Ground staff arm a cargo drone and switch its engine off from the side. They need a panel at the edge of the lower deck that carries the two controls side by side, facing outward.

Interfaces, from the deck's edge and the panel's middle:
- Deck: 2.5 mm sheet with two 4.5 mm holes, 40 mm apart and 18 mm in from the edge.
- An upper deck lies 52 mm above. The free width is 70 mm.
- Arming plug: socket body 30 × 15 mm, flange 34 × 32 mm high, M3 holes 12 mm above and below its centre. It needs nuts behind.
- Toggle switch: M6 bush 8 mm long, nut 9.2 mm across and 2 mm thick.
- A hand pushes with 50 N, about 30 mm above the deck.

Salt air; 30 a year.

One bent angle gives a foot to bolt down and a face for both controls. It is 2 mm 5052-H32, which bends at a 2 mm radius without cracking, laser cut and anodised. The switch's bush, less its nut, would take 8 − 2 = 6 mm, but 2 mm is strong enough and lighter.

The plug's flange sets the size. Centred 30 mm up, it reaches from 14 to 46 mm, so the face is 48 mm high. That clears the upper deck by 4 mm, and the lower M3 nut stays clear of the bend. The panel is 60 mm wide: the plug sits 11 mm right of the middle and the switch 18 mm left, which leaves 7 mm between nut and flange.

The plug's opening is 0.6 mm larger than its body. The foot is 26 mm deep and points inward, so the panel itself stays within the deck's edge. A 50 N push gives 50 × 28 / 40 mm³ = 35 MPa at the bend. The upper corners are rounded to 4 mm for hands.

CAD program (build123d, mm):

```python
"""Switch panel."""

from functools import cache
from build123d import *

UP = (0, 0, 1)
FAR = (0, 1, 0)
CLEAR = {3: 3.4, 4: 4.5, 5: 5.5, 6: 6.6}  # clearance holes, ISO 273 medium
PANEL_W = 60
PANEL_H = 48
PANEL_FOOT = 26
PANEL_T = 2
PANEL_HOLES, TOGGLE_AT = [(-20, 18), (20, 18)], (-18, 30)
ARMING_AT = (11, 30)
ARMING_SIZE = (30, 15)
ARMING_EARS = [(0, -12), (0, 12)]


def holes(d, points, z=0.0, way=UP, depth=None):
    """Holes at (x, y) or (x, y, z), along way; right through unless a depth is given."""
    with Locations(*[Plane(p if len(p) == 3 else (*p, z), z_dir=way) for p in points]):
        Cylinder(d / 2, depth or 2000, align=(Align.CENTER, Align.CENTER, Align.MIN if depth else Align.CENTER), mode=Mode.SUBTRACT)


def panel(length, width, radius, at=(0, 0), plane=Plane.XY):
    with BuildSketch(plane) as sketch:
        with Locations(at):
            RectangleRounded(length, width, radius)
    return sketch.sketch


def folded(points, t, radius, plane):
    """The section of a bent sheet: one face runs through the points, and the metal lies to their left."""
    path = [Vector(p) for p in points]
    ways = [(b - a).normalized() for a, b in zip(path, path[1:])]
    normals = [Vector(-w.Y, w.X) for w in ways]
    back = [p + (a + b) * (t / (1 + a.dot(b))) for p, a, b in zip(path, [normals[0], *normals], [*normals, normals[-1]])]
    with BuildSketch(plane) as sketch:
        with BuildLine():
            Polyline(*path, *back[::-1], close=True)
        make_face()
        for k in range(1, len(path) - 1):
            inner, outer = (back[k], path[k]) if ways[k - 1].cross(ways[k]).Z > 0 else (path[k], back[k])
            fillet(sketch.vertices().sort_by_distance(inner)[0], radius)
            fillet(sketch.vertices().sort_by_distance(outer)[0], radius + t)
    return sketch.sketch


@cache
def make_switch_panel():
    with BuildPart() as plate:
        extrude(folded([(0, PANEL_H), (0, 0), (PANEL_FOOT, 0)], PANEL_T, PANEL_T, Plane.YZ), PANEL_W / 2, both=True)
        fillet(plate.edges().filter_by(Axis.Y).group_by(Axis.Z)[-1], 4)
        holes(CLEAR[4], PANEL_HOLES)
        holes(6.4, [(TOGGLE_AT[0], 0, TOGGLE_AT[1])], way=FAR)
        extrude(panel(ARMING_SIZE[0] + 0.6, ARMING_SIZE[1] + 0.6, 1, ARMING_AT, Plane.XZ), -PANEL_T, mode=Mode.SUBTRACT)
        holes(CLEAR[3], [(ARMING_AT[0] + x, 0, ARMING_AT[1] + z) for x, z in ARMING_EARS], way=FAR)
    return plate.part


result = make_switch_panel()
```
